Design the shaft of a 1,500 rpm servo motor. Positions are in mm from the mounting face, negative toward the reducer.

- Pinion, shrunk on: bore 32 from −79 to −49 with a 10 × 8 × 25 key, then bore 40 to −23; an M6 bolt enters the shaft's end.
- Lip seal for a 50 shaft: −18 to −9.
- Bearing 6310: −4 to 23, with a 2 mm circlip in front.
- Rotor core: bore 50, 37 to 112, key 14 × 9 × 56, fitted from behind.
- Bearing 6307: 115 to 136.
- Sensor rotors: bore 20, 157 to 190, key 6 × 6 × 25, held by an M16 × 1.5 nut.
- Encoder coupling: bore 10, from 203.5, one set screw.

The worst load is 7.1 kN across the shaft at −122.5, with 80 N m of torque. We make 400 a year.

The side load decides the steel and the front end. Just behind the pinion, at −19, bending is 7,100 × 103.5 / 6,283 = 117 MPa on 40 mm. I use heat-treated 42CrMo4 and a ground 3 mm fillet there, and the pinion stops short of it.

The shaft is turned from bar. Its diameters step down both ways from a 61 mm collar, so everything slides on from its own end. The collar stops the front bearing on one side and the core on the other. A 44 mm step stops the rear bearing.

The seal land is 49.9 mm, just under the 50.01 mm journal, so the bearing passes over it without scoring it. The stub is ground 0.001 of its diameter oversize for the shrink fit. The core's seat is 50.04 mm.

The 20 mm seat ends at 189, 1 mm short of the sensor rotors, so the nut clamps them and not the shoulder. A flat on the tail takes the coupling's screw.

The model, in build123d:

```python
"""Shaft."""

import math
from types import SimpleNamespace
from build123d import *

PITCH = {2.5: 0.45, 3: 0.5, 4: 0.7, 5: 0.8, 6: 1, 8: 1.25}
TAP_DRILL = {2.5: 2.05, 3: 2.5, 4: 3.3, 5: 4.2, 6: 5, 8: 6.8}
DRILL_POINT = 140
DRAFT = 1
LEAD_IN = 0.5
SLIP_FIT = 0.04
FRONT = SimpleNamespace(bore=50, outer=110, width=27, inner_land=68.7, outer_land=95, ball=19, x=-4, liner=118, fit=0.14, play=0.02)
REAR = SimpleNamespace(bore=35, outer=80, width=21, inner_land=49.5, outer_land=69, ball=13.5, x=115, liner=88, fit=0.1, play=0.025)
BEARING_END = FRONT.x + FRONT.width
JOURNAL_OVER = 0.01
CLIP_GROOVE_D = 47
CLIP_GROOVE_W = 2.15
STACK_X = 42
SHEET_T = 0.5
SHEETS = 130
STACK = SHEETS * SHEET_T
STACK_END = STACK_X + STACK
CORE_BORE = 50
BALANCE_T = 5
CORE_X, CORE_END = STACK_X - BALANCE_T, STACK_END + BALANCE_T
STUB_X, STUB_D, STUB_STEP, STUB_SEAT_D, STUB_ROOT, STUB_THREAD = -79, 32, -48, 40, -19, 14
STEP_FILLET, ROOT_FILLET = 1, 3
STUB_FIT = 0.001  # of each diameter: the pinion is shrunk on at 150 C and holds 400 N m without its key
SEAL_LAND_D, COLLAR_D, REAR_COLLAR_D, NECK_D = 49.9, 61, 44, 25  # the bearing passes clear over the seal's land
SENSOR_SEAT_D = 20
SENSOR_SEAT_END = 189
NUT_D = 16
NUT_END = 201
NUT_RELIEF_D = 13.7
NUT_RELIEF_W = 2.5
TAIL_D, TAIL_END, TAIL_FLAT = 10, 215, 0.5
STUB_KEY = SimpleNamespace(w=10, h=8, length=25, shaft=5, hub=3.3, play=0, x=-63.5, seat=STUB_D)
CORE_KEY = SimpleNamespace(w=14, h=9, length=56, shaft=5.5, hub=3.8, play=SLIP_FIT, x=STACK_X + STACK / 2, seat=CORE_BORE)
SENSOR_KEY = SimpleNamespace(w=6, h=6, length=25, shaft=3.5, hub=2.8, play=SLIP_FIT, x=173, seat=SENSOR_SEAT_D)
DRAW_BOLT = 6
BRACKET_END = 150
REGISTER_H = 7
TACHO_X = BRACKET_END + REGISTER_H
COUPLING_X = 203.5
BELOW = (Align.CENTER, Align.CENTER, Align.MAX)


def slope(length, angle=DRAFT):
    return length * math.tan(math.radians(angle))


def level(x, y, z):
    return Plane(origin=(x, y, z))


def half_section(*points, plane=Plane.XY):
    """A section to revolve, from (x, diameter) or (x, diameter, corner radius)."""
    with BuildSketch(plane) as section:
        Polygon(*[(p[0], p[1] / 2) for p in points], align=None)
        for x, d, radius in (p for p in points if len(p) == 3):
            fillet(section.vertices().sort_by_distance((x, d / 2, 0))[0], radius)
    return section.sketch


def upright_section(*points):
    """The same about Z, from (z, diameter)."""
    return half_section(*points, plane=Plane.ZX)


def drill_depth(size, thread, spare=3):
    return thread + spare * PITCH[size]


def drilled(d, depth):
    """A blind hole below the origin, with the drill's point."""
    with BuildPart() as hole:
        revolve(upright_section((0, 0), (0, d), (-depth, d), (-depth - slope(d / 2, 90 - DRILL_POINT / 2), 0)), Axis.Z)
    return hole.part


def tapped(size, thread, spare=3):
    with BuildPart() as hole:
        add(drilled(TAP_DRILL[size], drill_depth(size, thread, spare)))
        Cylinder(size / 2, thread, align=BELOW)
    return hole.part


FRONT_JOURNAL_D, REAR_JOURNAL_D = FRONT.bore + JOURNAL_OVER, REAR.bore + JOURNAL_OVER
CORE_SEAT_D = CORE_BORE + SLIP_FIT
REAR_JOURNAL_END = REAR.x + REAR.width
STUB_FIT_D, STUB_SEAT_FIT_D = STUB_D * (1 + STUB_FIT), STUB_SEAT_D * (1 + STUB_FIT)
SENSOR_FIT_D, TAIL_FIT_D = SENSOR_SEAT_D - SLIP_FIT / 2, TAIL_D - SLIP_FIT / 2
CLIP_X = FRONT.x - CLIP_GROOVE_W


def steps(x, way, *rows):
    """The outline of a stepped shaft from its end at x: each row is a diameter, where it ends and any fillet there; each step is chamfered."""
    points = []
    for d, end, *fillet_r in rows:
        points += [(x, d - 2 * LEAD_IN), (x + way * LEAD_IN, d), (end, d, *fillet_r)]
        x = end
    return points


SHAFT_FRONT_STEPS = [(STUB_FIT_D, STUB_STEP, STEP_FILLET), (STUB_SEAT_FIT_D, STUB_ROOT, ROOT_FILLET), (SEAL_LAND_D, CLIP_X), (FRONT_JOURNAL_D, BEARING_END), (COLLAR_D, CORE_X)]
SHAFT_REAR_STEPS = [(TAIL_FIT_D, NUT_END), (NUT_D, SENSOR_SEAT_END), (SENSOR_FIT_D, TACHO_X), (NECK_D, REAR_JOURNAL_END), (REAR_JOURNAL_D, REAR.x),
                    (REAR_COLLAR_D, CORE_END), (CORE_SEAT_D, CORE_X)]
KEYS = (STUB_KEY, CORE_KEY, SENSOR_KEY)

with BuildPart() as shaft:
    revolve(half_section((STUB_X, 0), *steps(STUB_X, 1, *SHAFT_FRONT_STEPS), *steps(TAIL_END, -1, *SHAFT_REAR_STEPS)[::-1], (TAIL_END, 0)), Axis.X)
    for x, width, d in ((CLIP_X, CLIP_GROOVE_W, CLIP_GROOVE_D), (SENSOR_SEAT_END, NUT_RELIEF_W, NUT_RELIEF_D)):
        revolve(half_section((x, d), (x + width, d), (x + width, COLLAR_D), (x, COLLAR_D)), Axis.X, mode=Mode.SUBTRACT)
    for key in KEYS:
        with BuildSketch(level(key.x, 0, key.seat / 2 - key.shaft)):
            SlotOverall(key.length, key.w)
        extrude(amount=key.h, mode=Mode.SUBTRACT)
    with Locations((COUPLING_X, 0, TAIL_D / 2 - TAIL_FLAT)):
        Box(TAIL_END - COUPLING_X, TAIL_D, TAIL_D, align=(Align.MIN, Align.CENTER, Align.MIN), mode=Mode.SUBTRACT)
    with Locations(Plane.ZY.offset(-STUB_X)):
        add(tapped(DRAW_BOLT, STUB_THREAD), mode=Mode.SUBTRACT)

result = shaft.part
```
